- Top closure of an oil separator: all gas and oil lines enter here, and the filter element hangs from it.
- Datum: the shell's upper end face, on its axis. Shell: stainless 304, 114.3 outside, 108.3 bore, welded to the head.
- On top, three gas necks at (0,0), (36,0), (0,36) and an oil neck at (−37,−26). Each has a 13 mm spigot, 2.5 long, and is welded in.
- Safety valve at (0,−36): G1/4, stem 11 long, sealing on a flat face.
- Below, a 12.7 mm tube at (0,0) carries the element, and a 6.35 mm drain tube hangs at (−37,−26); both are welded in.
- Clear passages: gas 10 mm, oil 4 mm.
- Relief at 26 bar; no yielding at 39.
- Room: 20 mm above the datum.
- 150 a year.

Five openings, each wanting a flat seat, rule out a dished end, so this is a thick flat disc. It is 304, to weld to the shell and tubes, turned from bar, drilled from both sides and passivated.

The disc is 14 mm thick above the shell. Simply supported at the bore, it sees 1.24 × 3.9 × 54.15² / 14² = 72 MPa at 39 bar. Three openings lie on one diameter and take about 39 of its 108 mm, which raises the mean stress there to some 113 MPa, still under the yield of 304. Peaks at the hole edges are for the proof test. The thickness also holds the whole 11 mm stem of the safety valve.

A spigot 108.0 mm across and 3 mm deep centres the head in the shell. The necks sit in recesses 13.1 mm wide and 3 mm deep. From below, sockets of 12.8 and 6.4 mm take the hanging tubes 5 mm deep; narrower passages of 10.5 and 4.5 mm leave a step for them to stop on.

The model, in build123d:

```python
"""Separator head."""

from types import SimpleNamespace
from build123d import *

G14 = (13.157, 1.337)
SPIGOT_H = 3  # centres the end of a vessel in its shell, and backs the weld
GAS = SimpleNamespace(d=12.7, wall=1, bend=25.4, socket=12.8, lap=10, passage=10.5)  # tube for gas
OIL = SimpleNamespace(d=6.35, wall=0.8, bend=15, socket=6.4, lap=7, passage=4.5)  # for oil and small lines
VESSEL_D = 114.3
VESSEL_WALL = 3
VESSEL_BORE = VESSEL_D - 2 * VESSEL_WALL
BOSS_H = 14
OUTLET_XY, FEED_XY, SAFETY_XY, DRAIN_XY = (36, 0), (0, 36), (0, -36), (-37, -26)
HEAD_PORTS = [((0, 0), GAS, True), (OUTLET_XY, GAS, False), (FEED_XY, GAS, False), (DRAIN_XY, OIL, True)]  # place, tube, whether a tube hangs below
HANG_Z, NECK_SEAT = 2, 13.097


def boss(d, z0, z1, mode=Mode.ADD):
    with Locations((0, 0, (z0 + z1) / 2)):
        Cylinder(d / 2, abs(z1 - z0), mode=mode)


def bore(d, z0, z1):
    boss(d, z0, z1, Mode.SUBTRACT)


def rims(piece, *which):
    """The round edges about z, each named by its diameter and height."""
    return [e for e in piece.edges().filter_by(GeomType.CIRCLE) if any(abs(2 * e.radius - d) < 0.005 and (e.arc_center - Vector(0, 0, z)).length < 0.005 for d, z in which)]


with BuildPart() as head:
    boss(VESSEL_D, 0, BOSS_H)
    boss(VESSEL_BORE - 0.3, -SPIGOT_H, 0)
    chamfer(rims(head, (VESSEL_D, BOSS_H), (VESSEL_BORE - 0.3, -SPIGOT_H)), 1)
    for at, tube, below in HEAD_PORTS:
        with Locations(at):
            bore(tube.passage, -SPIGOT_H, BOSS_H)
            bore(NECK_SEAT, BOSS_H - SPIGOT_H, BOSS_H)
            if below:
                bore(tube.socket, -SPIGOT_H, HANG_Z)
    with Locations(SAFETY_XY):
        bore(G14[0], -SPIGOT_H, BOSS_H)

result = head.part
```
